Behind the window of a display stands a frame that holds the front surround and takes the knocks. Origin: middle of the case's front lower edge; x across, v up, w back.

- It stands on the chin at v = 2.3, between base walls whose inner faces are at x = ±205.3 at v = 0 and lean in 3 degrees. They end at v = 12.5 as far back as w = 24, then rise to v = 24 at w = 34.
- Above them is the cover: inner faces at x = ±207.2 at v = 0, same lean, underside of the top at v = 274.7.
- Four M4 posts of the monitor end at w = 21.7, on a pitch of 274 x 216 about x = -45, v = 145. The monitor may lie 2 mm off.
- The surround's well, 261 x 201 with bulging sides, passes through about the same centre. Six pads of 25 x 12 at x = 0 and ±140, v = 24 and 260, bear on the frame at w = 19.2.
- 100 N on the cover's front edge must land here within 1 mm of sag.
- 3,000 a year.

The hand's load decides the form: a flat ring with flanges turned 12 mm back at top, bottom and sides, so that the cover meets a broad face and not a cut edge. The top and side flanges lie 0.5 mm inside the cover.

It is 1.52 mm steel DC01, laser cut, folded and painted black. The strip above the opening is 25.7 mm deep. Taken alone across 390 mm, 100 N gives 9,750 N·mm on 167 mm³, or 58 MPa.

The opening is 267 x 207 mm with the tube's bulging outline, 3 mm clear of the well all round. The four holes are 8 mm, which gives an M4 screw the 2 mm of play the monitor needs; wide washers must cover them. The lower part is narrower, to stand between the base's walls, and the corners are notched so that the flanges fold without meeting.

The part in CadQuery (millimetres):

```python
"""Bezel frame. x and y are the brief's x and v; z = 0 is the frame's front face, at w = 19.2, and z points forward."""

from math import cos, radians, sin, tan
import cadquery as cq

case_w = 419
face_h = 277
lean = 3
cover_t = 2.28
alu_t = 1.9
notch_top_y = 66
nose_v = 0.5
steel_t = 1.52
rim_v = 24
tube_x, tube_v, screen_w, screen_h, screen_bulge, screen_r = -45, 145, 259, 199, 5.5, 20
window_w, window_t = 8, 3
frame_gap = 0.5
tape_t = 1
bezel_t = 2.2
pad_t = 5
frame_lip = 12
ear_pitch, ear_hole = (274, 216), 8  # the case places the bezel frame, and the monitor may lie 2 off
bezel_w = window_w + window_t + tape_t
frame_face_w = bezel_w + bezel_t + pad_t
bend_r = 2 * steel_t  # outside radius; the inside radius is the sheet's thickness


def half(v, inside=0):
    """Half the case's width at v, that far inside the cover's skin."""
    return case_w / 2 - abs(v) * tan(radians(lean)) - inside / cos(radians(lean))


def sill_v(w):
    """The chin's upper face, at w behind the cover's front edge."""
    return alu_t + nose_v * (1 - (w - 1) / notch_top_y)


def flange(start, end, relief=0):
    """A flange behind the edge from start to end, anticlockwise round the face, and its bend, which begins
    that relief after start."""
    a, b = cq.Vector(*start, 0), cq.Vector(*end, 0)
    along, length = (b - a).normalized(), (b - a).Length
    plane = cq.Plane(origin=a, xDir=cq.Vector(0, 0, 1).cross(along), normal=along)
    flat = (
        cq.Workplane(plane)
        .polyline([(0, -frame_lip), (steel_t, -frame_lip), (steel_t, -bend_r), (0, -bend_r)])
        .close()
        .extrude(length)
    )
    outer, inner = bend_r * sin(radians(45)), (bend_r - steel_t) * sin(radians(45))
    bend = (
        cq.Workplane(plane)
        .workplane(offset=relief)
        .moveTo(0, -bend_r)
        .threePointArc((bend_r - outer, outer - bend_r), (bend_r, 0))
        .lineTo(bend_r, -steel_t)
        .threePointArc((bend_r - inner, inner - bend_r), (steel_t, -bend_r))
        .close()
        .extrude(length - relief)
    )
    return flat.union(bend)


def screen(grow=0):
    """The picture tube's barrel-sided outline."""
    x, y = screen_w / 2 - screen_bulge + grow, screen_h / 2 - screen_bulge + grow
    return (
        cq.Sketch()
        .arc((x, -y), (x + screen_bulge, 0), (x, y))
        .arc((x, y), (0, y + screen_bulge), (-x, y))
        .arc((-x, y), (-x - screen_bulge, 0), (-x, -y))
        .arc((-x, -y), (0, -y - screen_bulge), (x, -y))
        .assemble()
        .vertices()
        .fillet(screen_r + grow)
        .reset()
    )


inside, foot, notch = cover_t + frame_gap, half(rim_v, cover_t + alu_t), 9
sill, brow = (foot, sill_v(frame_face_w)), (half(face_h, inside) - notch, face_h - inside)
low, high = [(half(v, inside), v) for v in (rim_v + 4, brow[1] - notch)]
relief = [(foot, rim_v), (low[0] - notch, rim_v), (low[0] - notch, low[1])]

# the flat of the face, between the bends
right = [
    (foot, sill[1] + bend_r),
    *relief,
    (half(low[1], inside + bend_r), low[1]),
    (half(high[1], inside + bend_r), high[1]),
    (brow[0], high[1]),
    (brow[0], brow[1] - bend_r),
]
left = [(-x, y) for x, y in reversed(right)]
face = cq.Workplane("XY").polyline(right + left).close().extrude(-steel_t)

side = flange(low, high, bend_r * tan(radians(lean)))
frame = (
    face.union(flange((-sill[0], sill[1]), sill))
    .union(flange(brow, (-brow[0], brow[1])))
    .union(side)
    .union(side.mirror("YZ"))
)

tube = cq.Workplane("XY", origin=(tube_x, tube_v, 0))
opening = tube.placeSketch(screen(4)).extrude(-steel_t)
ears = tube.rarray(*ear_pitch, 2, 2).circle(ear_hole / 2).extrude(-steel_t)

result = frame.cut(opening).cut(ears)
```
